The foot of a tilting patient bed slides on two profile rails, and this part seats one of them on the welded base, on a flat 5 mm steel deck that can be drilled and tapped. The rail is 20 mm wide and 760 mm long, with thirteen holes for M5 screws at 60 mm pitch, the first 20 mm from its end; its underside must lie 3 mm above the deck, and it must be straight and parallel to its twin 190 mm away once all welding is done, while the trucks' skirts pass 4.6 mm above the rail's underside. Each truck is 78 mm long, of which the steel body that carries the load takes 50.5 mm, and can pull upward with 6 kN; a cross wall, welded in 5 mm beyond each end of the rail, bridges the rail's line 36 mm above the deck and rises to 102 mm; the machine stands indoors, and 120 of these parts are needed a year.

Welding distorts the deck by more than a rail tolerates, so the part must leave metal to cut afterwards. I take 30 × 5 mm S355 flat bar, sawn to the rail's 760 mm and welded down. Then it is milled to a seat 3 mm above the deck.

The cut leaves a shoulder 5 mm wide and 2 mm high along one edge. The rail is pushed against it, so straightness comes from the mill and not from the fitter. At 2 mm it stays 2.6 mm below the trucks' skirts. The cross walls leave the mill no run-out, so it takes a 16 mm end mill that stands out 110 mm. With 1 mm of air to the wall its centre stops 4 mm short of the pad's end, and leaves a corner 4 mm long and 1 mm wide at each end of the shoulder; this is filed away, or it would hold the rail off.

The thirteen M5 threads are drilled in the same state, right through pad and deck, which gives 3 + 5 = 8 mm of steel thread. A truck's steel body, at 50.5 mm, is shorter than the 60 mm pitch, so at times no screw lies under the load, and the two beside it share the 6 kN. The worst place is right over a screw, which then takes up to 6 kN alone; an M5 screw of class 8.8 has a proof load of 14.2 mm² × 580 N/mm² = 8.2 kN.

The model, in CadQuery:

```python
"""Track pad."""

import cadquery as cq

TRACK_L = 760
RAIL_PITCH = 60
RAIL_W, PAD_BAR, PAD_H = 20, (30, 5), 3  # each rail lies on a bar that is milled to a seat and a shoulder after welding


def rail_holes(length):
    count = int((length - 14) // RAIL_PITCH) + 1
    return [(k - (count - 1) / 2) * RAIL_PITCH for k in range(count)]


length = TRACK_L

w, t = PAD_BAR
pad = (
    cq.Workplane("YZ")
    .polyline([(-w / 2, 0), (w / 2, 0), (w / 2, t), (RAIL_W / 2, t), (RAIL_W / 2, PAD_H), (-w / 2, PAD_H)])
    .close()
    .extrude(length / 2, both=True)
    .copyWorkplane(cq.Workplane("XY", origin=(0, 0, PAD_H)))
    .pushPoints([(x, 0) for x in rail_holes(length)])
    .hole(5)
)

result = pad
```
